- Left half of a toy robot's gearbox, 100,000 a year. Greased, indoors.
- Positions (back from the body seam, up from the floor); depths from the gearbox's split.
- Motor at (-3.5, 136): face on the split, boss 6.1 × 1.6, shaft 2 mm to depth 9. Loose wires pass outside.
- Three 32-tooth gears, 16.7 across: (-3.5, 125.75), (0.85, 116.2), (-9.2, 113.3), the deepest reaching 5.1. The first turns on a pin held here alone, as the motor blocks its other end. The others' 2 mm pins reach depth 5.
- Crank at (-5.5, 102.5): journal 5.6, 100 rpm, 75 N when the overload clutch lets go in mid-swing. Its shoulder runs at depth 7.15.
- Fixed 4 mm shafts at (-9, 88.5), carrying 50 N at each end or 70 N from one sole alone, at depth 22.5, and (0, 84). This half must hold them; the other half bears them 13 beyond the split.
- Other half: spigots 3.6 × 1 at (-11.9, 145.6), (-17.7, 121.9), (2.4, 90.8). A 2.3 screw enters each through this half; its head is 4.4 × 1.9.
- Body: a 5 mm boss in front and a 7.4 mm tube behind clamp this half between 1 and 2.8 behind the seam, 14 left of the middle (depth 11), at height 121.5. A 2.3 screw from behind draws them together.

Every axis must sit true to the others, so one moulding carries them all. ABS holds these positions and grips pressed pins. It opens at the split, with all bores along that line.

- **Motor:** a 6.2 bore takes the boss and centres the pinion. A closed cap over the shaft's end keeps wires off it.
- **Gears:** round pockets leave 0.3 to 0.4 beyond the tooth tips, behind walls of 1.3. Thrust bosses leave 0.15 of end play.
- **First gear's pin:** its boss stands out 1.1 past the lid's outer face, because this pin has no second support.
- **Crank:** a plain bearing of 5.74, 2.5 long. 75 / (5.6 × 2.5) = 5.4 MPa.
- **Fixed shafts:** each bore tapers for the core, then ends in a straight 2.9 seat of 3.96 for the press. With both ends loaded, 50 / (4 × 2.9) is 4.3 MPa. The 70 N from one sole overhangs: 70 × (22.5 + 13) / (5.55 + 13) = 134 N on the seat, or 11.5 MPa, still well under the 40 or so at which ABS yields.

The lid is 7 deep at the crank, 0.15 short of its shoulder. The lug's slot is open at its end, so the mould forms it without a side core; its screw comes later, from behind.

The head of the screw at (-17.7, 121.9) would cut 0.09 into the full wall of the third gear's pocket. A 4.8 relief round that head, from depth 2.4 outward, clears it by 0.2 and leaves the wall 1.0 thick there.

The part in build123d (millimetres):

```python
"""Gearbox lid."""

import math
from functools import cache
from build123d import *

HIP = (-9, 88.5)
FOLLOWER = (9, -4.5)  # from the fixed shaft at HIP to the other one
MOTOR = (-3.5, 136)
CRANK = (-5.5, 102.5)
DC_MOTOR_D = 20.1  # can diameter
DC_MOTOR_FLATS = [15.1]  # thickness over the can's flats; none if it is round
DC_MOTOR_BODY = 25  # length of the can and its end cap
DC_MOTOR_SHAFT = 2  # shaft diameter, round
DC_MOTOR_SHAFT_L = 9  # shaft's end from the front
DRAFT = 1
CORE_DRAFT = 0.6
LEAD_IN = 0.5
SCREW_HEAD_D = 4.4
PILOT_D = 1.8
CLEAR_D = 2.5
BOSS_D = 5
SPIGOT = 1.2
LUG_SCREW = (14, 121.5)
LUG_Y = (1, 2.8)
PIN_D = 2
GEAR_PIN_LONG = 16
MODULE = 0.5
TRAIN = [(9, 32), (10, 32), (10, 32), (12, 34)]
LAST_MESH_IN = 0.08  # the last pair stands this much closer, as its load takes up the play of four bearings
WHEEL_WIDE, PINION_WIDE, OUTPUT_WIDE, GEAR_STEP, FIRST_WHEEL_X, STUB_PIN_LONG = 2.1, 2.9, 3.2, 2.5, 6, 8
CASE_SPLIT, CASE_HALF, CASE_WALL, TIP_ROOM, END_PLAY, SHAFT_SEAT = 3, 10, 1.3, 0.7, 0.15, 2.9
CASE_SCREWS, CASE_SPIGOT, LID_SEAT, MOTOR_PILOT_D = [(-11.9, 145.6), (-17.7, 121.9), (2.4, 90.8)], (3.6, 1), 2.4, 6.2
JOURNAL_D = 5.6
JOURNAL_LONG = 2.8
KNURL_GRIP = 0.04  # of a bore on the plain wire; the knurl's crests stand 0.12 higher
CLUTCH_TRAVEL = 1.2
SHAFT_D = 4


def rise(length, degrees=DRAFT):
    return length * math.tan(math.radians(degrees))


def polar(length, degrees, start=(0, 0)):
    return start[0] + length * math.cos(math.radians(degrees)), start[1] + length * math.sin(math.radians(degrees))


def bearing(a, b):
    return math.degrees(math.atan2(b[1] - a[1], b[0] - a[0]))


def crossing(a, from_a, b, from_b, side):
    """The point at these distances from a and b, to the left (1) or right (-1) of the way from a to b."""
    apart = math.dist(a, b)
    return polar(from_a, bearing(a, b) + side * math.degrees(math.acos((from_a**2 + apart**2 - from_b**2) / (2 * from_a * apart))), a)


def widened(points, by):
    """A polygon with each side moved outward."""
    way = math.copysign(1, sum(p[0] * q[1] - q[0] * p[1] for p, q in zip(points, [*points[1:], points[0]])))
    corners = []
    for before, corner, after in zip([points[-1], *points], points, [*points[1:], points[0]]):
        m, n = (Vector(polar(way, bearing(p, q) - 90)) for p, q in ((before, corner), (corner, after)))
        corners.append(tuple(Vector(corner) + (m + n) * (by / (1 + m.dot(n))))[:2])
    return corners


def ring(points, z):
    return Wire.make_polygon([(x, y, z) for x, y in points])


def prism(points, z0, z1, draft=0):
    """A polygon at z0, drawn to z1; it narrows by the draft."""
    if not draft:
        return Solid.extrude(Face(ring(points, z0)), (0, 0, z1 - z0))
    return Solid.make_loft([ring(points, z0), ring(widened(points, -rise(abs(z1 - z0), draft)), z1)], ruled=True)


def block(x0, x1, y0, y1, z0, z1, draft=0):
    return prism([(x0, y0), (x1, y0), (x1, y1), (x0, y1)], z0, z1, draft)


def peg(at, d, z0, z1, draft=0):
    """A round pin of diameter d at z0, drawn to z1; it narrows by the draft."""
    plane, high = Plane((*at, z0), z_dir=(0, 0, z1 - z0), x_dir=(0.6, 0.8, 0)), abs(z1 - z0)
    return Solid.make_cone(d / 2, d / 2 - rise(high, draft), high, plane) if draft else Solid.make_cylinder(d / 2, high, plane)


def slot_points(a, b, wide, steps=6):
    return [polar(wide / 2, bearing(a, b) + start + 180 * k / steps, end) for end, start in ((b, -90), (a, 90)) for k in range(steps + 1)]


def spigot(at, long=SPIGOT, d=BOSS_D - 0.02, draft=0):
    shank = long - LEAD_IN
    return (peg(at, d, 0, -shank, draft) + peg(at, d - 2 * rise(shank, draft), -shank, -long, 45)).solid()


def funnel(at, d, z, way):
    """The lead-in of a hole whose mouth lies at z, and which runs up (1) or down (-1) from there."""
    return peg(at, d + 2 * LEAD_IN + 0.2, z - way * 0.1, z + way * (LEAD_IN + 0.1), 45)


def pilot(at, end, start=-SPIGOT):
    return peg(at, PILOT_D + 0.04, start, end, CORE_DRAFT)


def moulding(skin, room, *mirrors):
    with BuildPart() as piece:
        add(skin)
        add(room, mode=Mode.SUBTRACT)
        for plane in mirrors:
            mirror(about=plane, mode=Mode.REPLACE)
    return piece.part


SIDES = (1, -1)
MESH = [MODULE * sum(teeth) / 2 for teeth in TRAIN]
FIRST_GEAR = polar(MESH[0], -90, MOTOR)
SECOND_GEAR = polar(MESH[1], -65.5, FIRST_GEAR)
GEARS = [FIRST_GEAR, SECOND_GEAR, crossing(SECOND_GEAR, MESH[2], CRANK, MESH[3] - LAST_MESH_IN, -1)]
WHEEL_X = [FIRST_WHEEL_X - k * GEAR_STEP for k in range(len(GEARS))]
PINIONS_WIDE = [PINION_WIDE, PINION_WIDE, CLUTCH_TRAVEL + OUTPUT_WIDE + 0.2]  # the output gear slides along the last one
STUB_PIN_END = FIRST_WHEEL_X - PINION_WIDE + STUB_PIN_LONG  # pressed in flush with its boss
LEVER_REST = bearing(HIP, CRANK)
LINK_PIVOT = (HIP[0] + FOLLOWER[0], HIP[1] + FOLLOWER[1])


def motor_section(grow):
    with BuildSketch() as section:
        with Locations(MOTOR):
            Circle(DC_MOTOR_D / 2 + grow)
            Rectangle(DC_MOTOR_FLATS[0] + 2 * grow, 40, mode=Mode.INTERSECT)
    return section.face()


def motor_seat(grow, deep, draft=0.7):
    """Round the motor, from the split to this depth, with draft."""
    return Solid.make_loft([motor_section(grow + rise(deep, draft)).outer_wire(), Pos(0, 0, deep) * motor_section(grow).outer_wire()], ruled=True)


WHEEL_ROOMS = [(at, MODULE * many + 2 * TIP_ROOM) for at, (_, many) in zip((*GEARS, CRANK), TRAIN)]


def case_depth(lid):
    return CASE_HALF - CASE_SPLIT if lid else CASE_HALF + CASE_SPLIT


def wheel_housing(at, room, deep):
    with BuildPart() as housing:
        add(peg(at, room + 2 * CASE_WALL, 0, deep, DRAFT))
        chamfer(housing.edges().sort_by(Axis.Z)[-1], LEAD_IN)
    return housing.part


@cache
def case_skin(lid):
    """z runs away from the split, on either half."""
    deep, (top, front, low) = case_depth(lid), CASE_SCREWS
    (x, z), (a, b) = LUG_SCREW, LUG_Y
    way = -CASE_SPLIT if lid else CASE_SPLIT
    with BuildPart() as flange:
        with BuildSketch():
            add(motor_section(CASE_WALL + 0.4))
            with Locations(*CASE_SCREWS):
                Circle(BOSS_D / 2 + 0.3)
            for corners in ([MOTOR, (top[0] - 1, top[1] - 2), (top[0] + 1.6, top[1] + 1.6)], [FIRST_GEAR, front, GEARS[2]], [HIP, LINK_PIVOT, low, (CRANK[0] + 8, CRANK[1] - 4), (CRANK[0] - 5, CRANK[1])]):
                Polygon(*corners, align=None)
        extrude(amount=1.5)
    with BuildPart() as lug:
        add(block(a - 0.08, b + 0.08, z - 3.2, z + 2.8, deep - 4, x + 3 + way, 0.5))
        add(Solid.extrude(Face(Wire.make_polygon([(a - 1, z + s * half, h + way) for s, half, h in ((-1, 0.6, x - 1.3), (1, 0.6, x - 1.3), (1, 1.25, x - 0.6), (1, 1.35, x + 4), (-1, 1.35, x + 4), (-1, 1.25, x - 0.6))])), (b - a + 2, 0, 0)), mode=Mode.SUBTRACT)
    with BuildPart() as skin:
        add([wheel_housing(at, d, deep) for at, d in WHEEL_ROOMS])
        add([flange.part, lug.part, *[peg(at, SHAFT_D + 3.4, 0, deep, DRAFT) for at in (HIP, LINK_PIVOT)]])
        add([prism(slot_points(HIP, end, wide, 1), 0, deep - 0.5, 0.5) for end, wide in ((LINK_PIVOT, 2), (polar(5.2, LEVER_REST, HIP), 4.4))])
        if lid:
            add([peg(MOTOR, MOTOR_PILOT_D + 3.6, 0, deep, CORE_DRAFT), peg(MOTOR, 4.7, deep - 1, DC_MOTOR_SHAFT_L + 1.4, DRAFT)])  # the second keeps the leads off the motor's shaft
            add([peg(FIRST_GEAR, 4.6, deep - 1, STUB_PIN_END - CASE_SPLIT, DRAFT), *[peg(at, BOSS_D + 0.5, 1, LID_SEAT, DRAFT) for at in CASE_SCREWS]])
            add(peg(front, SCREW_HEAD_D + 0.4, LID_SEAT, deep + 1, -CORE_DRAFT), mode=Mode.SUBTRACT)  # clears the screw's head beside the third gear's pocket
        else:
            tube_end = DC_MOTOR_BODY + 1.35
            with BuildPart() as housing:
                add(motor_seat(CASE_WALL - 0.1, tube_end))
                chamfer(housing.edges().group_by(Axis.Z)[-1], 0.8)
            add([housing.part, *[peg(at, BOSS_D, 0, 7.5, DRAFT) for at in CASE_SCREWS], prism(slot_points(front, GEARS[2], 3.6, 1), 0, 7.2, DRAFT)])
            add([spigot(at, CASE_SPIGOT[1], CASE_SPIGOT[0]) for at in CASE_SCREWS])
    return skin.part


@cache
def case_room(lid):
    floor, through = case_depth(lid) - CASE_WALL, case_depth(lid) + 3
    with BuildPart() as room:
        add([peg(at, d, 0, floor, DRAFT) for at, d in WHEEL_ROOMS])
        if lid:
            add([peg(MOTOR, MOTOR_PILOT_D, 0, floor - 0.2, CORE_DRAFT), peg(MOTOR, MOTOR_PILOT_D + 0.6, 0, 0.3, 45)])  # centres the motor by its front boss
            add([peg(MOTOR, DC_MOTOR_SHAFT + 0.9, 0, DC_MOTOR_SHAFT_L + 0.4, CORE_DRAFT), *[peg(at, CASE_SPIGOT[0] + 0.08, 0, CASE_SPIGOT[1] + 0.1) for at in CASE_SCREWS]])
        else:
            add([motor_seat(0.05, DC_MOTOR_BODY + 0.12), motor_seat(0.3, 0.4, 45)])
            add([peg(MOTOR, MOTOR_PILOT_D, 20, 28), *[block(MOTOR[0] - 1.6, MOTOR[0] + 1.6, MOTOR[1] + s * 5.6, MOTOR[1] + s * 7.8, 20, 28) for s in SIDES]])  # for its rear bearing and tags
        for at, x, wide in zip(GEARS, WHEEL_X, PINIONS_WIDE):
            if lid or at != FIRST_GEAR:
                face = x + WHEEL_WIDE + END_PLAY - CASE_SPLIT if lid else CASE_SPLIT - x + wide + END_PLAY
                add(peg(at, 4.05, face, floor + 1, -CORE_DRAFT), mode=Mode.SUBTRACT)
                add(peg(at, PIN_D - KNURL_GRIP / 2, 0, through) if at == FIRST_GEAR else peg(at, PIN_D + 0.03, case_depth(lid) - CASE_HALF + GEAR_PIN_LONG / 2 + 0.2, 0, -CORE_DRAFT))
                if not lid:
                    add(funnel(at, PIN_D, face, 1))
        add(peg(CRANK, JOURNAL_D + 2.8, case_depth(lid) - JOURNAL_LONG + 0.3, floor + 1, -CORE_DRAFT), mode=Mode.SUBTRACT)  # the crank's bearing, greased
        add(peg(CRANK, JOURNAL_D + 0.14, 0, through))
        for at in (HIP, LINK_PIVOT):
            add(peg(at, SHAFT_D + 0.08, case_depth(lid) - SHAFT_SEAT if lid else case_depth(lid) + 1, 0, -CORE_DRAFT))
            if lid:  # a short straight seat for the shaft's knurl
                add(peg(at, SHAFT_D - KNURL_GRIP, 0, through))
        add([peg(at, CLEAR_D, 0, LID_SEAT + 0.5) if lid else pilot(at, 8, -CASE_SPIGOT[1]) for at in CASE_SCREWS])
    return room.part


result = moulding(case_skin(True), case_room(True))
```
